- Job: collect the torque of four planet wheels and pass it to a hub that drives a conveyor roller's tube.
- Datum: the gear-side face of the inner bearing; outward is positive.
- Planets: they turn on 4 mm m6 dowels, 90° apart on a 10 mm radius. The dowels need support from -7.2 mm outward, and the planets load them at -12.5 mm.
- Around the planets stands a ring gear, 29.1 mm across its tips, which ends at 0.
- Bearings: two 6002 (15 × 32 × 9 mm, inner ring 20.4 mm outside), from 0 to 18 mm. Their inner rings turn with the shaft, and they go on from the outer end.
- Hub: from 18 to 42 mm, with a hexagonal bore 13 mm across flats. It goes on after the bearings and must not come off.
- Load: 3.5 Nm at starting, both ways; 256 rpm.
- The tube's static charge drains through the shaft.
- Quantity: 50,000 a year.

Disc and shaft are one piece of C45, so no joint between them has to carry the 3.5 Nm. The stem is 47.5 mm long, which is tall for pressing from powder, so the piece is turned from bar. Steel also conducts the charge.

The disc is 27.5 mm across, 0.8 mm clear of the ring's teeth all round. Each dowel carries 3.5 / (4 × 0.010) = 88 N at 5.3 mm from the disc. Reamed 3.99 mm holes grip it over 6 mm.

Behind the disc, a 17 mm shoulder meets only the bearing's inner ring and keeps the disc 1.2 mm off the standing outer one. The seat is 15.004 mm, a light press fit.

The milled hexagon is 12.94 mm across flats and 14.94 mm across corners, so the bearings pass over it. Even its inscribed circle sees only 16 × 3500 / (π × 12.94³) = 8 MPa.

The hub slides on over a 12 mm tail. Its 9 mm groove takes an E-clip, which leaves the hub 0.3 mm of end play.

CAD program (CadQuery, mm):

```python
"""Output shaft. z = 0 is the disc's gear-side face, at -7.2 mm from the brief's datum; +z points outward."""

import math

import cadquery as cq

BIG = (15, 32, 9, 20.4)
TIGHT = 0.004
END_PLAY = 0.3
OUTPUT_D = BIG[0] + TIGHT
COLLAR_D = 19
HOLDER_L = 12
CARRIER_L = 130
STATOR_L = 50
SHIELD_L = 19
REBATE_L = 1.5
MODULE = 0.5
SUN2_Z = 20
PLANET2_Z = 20
PLANETS2 = 4
FACE1 = 6
FACE2 = 10
FLOAT = 0.2
ORBIT2 = MODULE * (SUN2_Z + PLANET2_Z) / 2
RING_L = 29
DISC_D = 27.5
DISC1 = 4.5
DISC2 = 6
THRUST_T = 0.5
TAIL_D, TAIL_L, E_CLIP_D, E_CLIP_T = 12, 4, 9, 1.1  # DIN 6799 groove
DOWEL_REAMED = 3.99
HUB_L = 24
HUB_AF = 13
DRIVE_AF = HUB_AF - 0.06
X_HOLDER = 22
X_CARRIER = X_HOLDER + HOLDER_L
X_MOTOR = X_CARRIER + CARRIER_L - REBATE_L
X_STATOR = X_MOTOR + SHIELD_L
X_RING = X_STATOR + STATOR_L + SHIELD_L
X_DISC1 = X_RING + THRUST_T + FACE1 + 2 * FLOAT
X_DISC2 = X_DISC1 + DISC1 + FACE2 + 2 * FLOAT
X_OUTPUT = X_RING + RING_L
X_HUB = X_OUTPUT + 2 * BIG[2]
X_E_CLIP = X_HUB + HUB_L + END_PLAY


def sleeve(outside, bore, length):
    return cq.Workplane("XY").circle(outside / 2).circle(bore / 2).extrude(length)


def output_shaft_outline():
    axle, bearings, clip = OUTPUT_D / 2, X_OUTPUT - X_DISC2, X_E_CLIP - X_DISC2
    return [(DISC_D / 2, 0), (DISC_D / 2, DISC2), (COLLAR_D / 2 - 1, DISC2), (COLLAR_D / 2 - 1, bearings), (axle, bearings), (axle, clip - 0.6),
            (axle - 0.3, clip), (TAIL_D / 2, clip), (TAIL_D / 2, clip + TAIL_L - 0.5), (TAIL_D / 2 - 0.5, clip + TAIL_L)]


hub, clip = X_HUB - X_DISC2, X_E_CLIP - X_DISC2

shaft = (
    cq.Workplane("XZ")
    .polyline([(0, 0), *output_shaft_outline(), (0, clip + TAIL_L)])
    .close()
    .revolve(360, (0, 0, 0), (0, 1, 0))
)
shaft = shaft.cut(sleeve(COLLAR_D, E_CLIP_D, E_CLIP_T + 0.05).translate((0, 0, clip)))

hex_drive = (
    cq.Workplane("XY")
    .workplane(offset=hub)
    .circle(COLLAR_D / 2)
    .polygon(6, DRIVE_AF / math.cos(math.pi / 6))
    .extrude(clip - hub)
)
shaft = shaft.cut(hex_drive)

dowels = (
    cq.Workplane("XY")
    .polarArray(ORBIT2, 0, 360, PLANETS2)
    .circle(DOWEL_REAMED / 2)
    .extrude(X_OUTPUT - X_DISC2)
)
result = shaft.cut(dowels)
```
